Up to 85 V stands on the bare edges of a fuel cell stack that lies between a metal floor and a metal deck, so both need insulating from it, 800 times a year. From the aircraft's centreline at the middle of the stack (mm; x outward, y aft), the stack covers x 13 to 67, and its 94 mm high end plates, out to y ±92.2, stand between floor and deck 95 mm apart with one insulating layer below and one above. M3 screws pass at x 19 and 61, y −88.2, a 5.5 mm screw head at x 61, y 88.2 travels 1.7 each way, a filter whose face is at x 13 must lift past, floor and deck are both cut away for it out to x 16 over y ±83.5, and the floor is flat to y ±97.5, at up to about 65 °C.

The end plates leave 1 mm in height for two layers, so each is 0.5 mm. PET film of that thickness insulates far beyond 85 V, stays firm at 65 °C under the end plates, and is cut by laser without a tool.

The sheet is 58.5 × 192 mm. Lengthwise it passes the end plates by nearly 4 mm and stops 1.5 mm before the floor's bends, so it lies flat. Its inner edge is at x 13.5, which leaves the filter 0.5 mm to slide past. The 0.5 mm of the cells that it doesn't cover lies over the filter's opening, and the film passes the metal's edge there by 2.5 mm. Outward it goes on to x 72, 5 mm beyond the cells, to lengthen the path from their edges to the metal.

Two 3.4 mm holes pass the fixed screws. A slot of 9 × 5.8 mm lets the moving screw head travel. Turned over, the same cut fits the stack on the other side.

The part in CadQuery (millimetres):

```python
"""Stack liner. Drawn for the left stack, about its middle plane; turned over, it suits the right one. Both end plates stand on it."""

import cadquery as cq

CLEAR = {3: 3.4, 4: 4.5}  # clearance holes
CELLS = 88
CELL_T = 1.8
CELL_R = 2
PACK_END = 3
COLLECTOR_T = 0.5
INSULATOR_T = 1.5
END_T = 8
PACK_L = CELLS * CELL_T + 2 * PACK_END
END_Y = PACK_L / 2 + COLLECTOR_T + INSULATOR_T  # inner face of an end plate
LINER_T, LINER_X, LINER_L = 0.5, (13.5, 72), 192  # film on floor and deck, between each live stack and the frame
STACK_X = 40
END_SCREW_X = 21
GUIDE_SLOT = (9, 5.8)


def pair(x, y):
    return [(x, y), (-x, y)]


END_POINTS = [(side * STACK_X + dx, -END_Y - END_T / 2) for side in (1, -1) for dx in (END_SCREW_X, -END_SCREW_X)]
GUIDE_POINTS = pair(STACK_X + END_SCREW_X, END_Y + END_T / 2)

liner = (
    cq.Workplane("XY")
    .box(LINER_X[1] - LINER_X[0], LINER_L, LINER_T)
    .edges("|Z")
    .fillet(CELL_R)
    .translate((sum(LINER_X) / 2, 0, 0))
    .faces(">Z")
    .workplane(origin=(0, 0, 0))
    .pushPoints(END_POINTS[:2])
    .hole(CLEAR[3])
    .pushPoints(GUIDE_POINTS[:1])
    .slot2D(*GUIDE_SLOT, angle=90)
    .cutThruAll()
)

result = liner
```
